Measured from the hip joint's axis, x to the rear and y up:

- Purpose: cushions the wearer's hip against the inner side of a metal drive housing in an exoskeleton.
- Carrier: a 5 mm fabric base on the housing, with a 28 mm hole at the axis round a joint head 3 mm high. Its outline wraps circles of radius 24 at (−4, −6), 39 at (46, −20), 30 at (60, 4) and 38 at (30, 0).
- A 1 mm cloth cover goes over this part, and a 4 mm margin of the base must stay visible round it.
- Space: 25 mm between housing and the widest wearer, for base, this part and cloth together.
- Sideways push from the trunk: about 200 N.
- Worn over clothes, indoors; it comes off for washing.
- One for each hip, 200 a year.

Foam cut from flat sheet is enough here, because the cloth cover rounds the edge. The same blank can be turned over for the other hip.

The outline is the base's, drawn in by 5 mm all round: 1 mm for the cloth and 4 mm for the margin. That leaves a pad 108 mm long and 87 mm high, of about 69 cm². A push of 200 N then averages roughly 30 kPa on the hip.

The foam is 12 mm thick. With base and cloth the stack is 18 mm, inside the 25 mm available, and the rest takes up clothing. There is no hole in it. The joint head ends 2 mm below the top of the base, and the foam bridges it.

CAD program (build123d, mm):

```python
"""Hip pad."""

import math
from collections import namedtuple
from build123d import *

PIVOT_HEAD = 26
CLOTH_T = 1
HIP_PAD_T, HIP_PAD_RIM = 13, 4
Z = Vector(0, 0, 1)
Hub = namedtuple("Hub", "x y r")


def outline(*points):
    """A face through corners (x, y) or (x, y, radius), counter-clockwise; its edge wraps round each Hub like a belt."""
    hubs = [(Vector(p[0], p[1]), p.r if isinstance(p, Hub) else 0) for p in points]
    runs, turns = [], []
    for (a, ra), (b, rb) in zip(hubs, hubs[1:] + hubs[:1]):
        way = (b - a).normalized().rotate(Axis.Z, math.degrees(math.asin((ra - rb) / (b - a).length)))
        runs.append((a + way.cross(Z) * ra, b + way.cross(Z) * rb, way))
    for k, p in enumerate(points):
        (_, come, way), (leave, _, onward) = runs[k - 1], runs[k]
        if len(p) == 3 and not isinstance(p, Hub):
            back = p[2] * math.tan(math.radians(way.get_angle(onward)) / 2)
            come, leave = come - way * back, leave + onward * back
        turns.append((come, way, leave))
    edges = []
    for (come, way, leave), (following, _, _) in zip(turns, turns[1:] + turns[:1]):
        if (leave - come).length > 1e-6:
            edges.append(Edge.make_tangent_arc(come, way, leave))
        if (following - leave).length > 1e-6:
            edges.append(Edge.make_line(leave, following))
    return Face(Wire(edges))


def disc(d, at=(0, 0)):
    return Pos(*at) * Face(Wire.make_circle(d / 2))


def slab(face, start, end, mode=Mode.ADD, plane=Plane.XY):
    """Extrudes a face that is drawn on the plane from one height over it to another."""
    extrude(plane.location * Pos(0, 0, start) * face, end - start, dir=plane.z_dir, mode=mode)


def pierced(face, d, spots):
    return face.cut(*[disc(d, s) for s in spots]).faces()[0]


def hip_pad_flat(inset):
    face = outline(Hub(-4, -6, 24 - inset), Hub(46, -20, 39 - inset), Hub(60, 4, 30 - inset), Hub(30, 0, 38 - inset))
    return face if inset else pierced(face, PIVOT_HEAD + 2, [(0, 0)])


flat = hip_pad_flat(HIP_PAD_RIM + CLOTH_T)
t = HIP_PAD_T - CLOTH_T

with BuildPart() as p:
    slab(flat, 0, t)

result = p.part
```
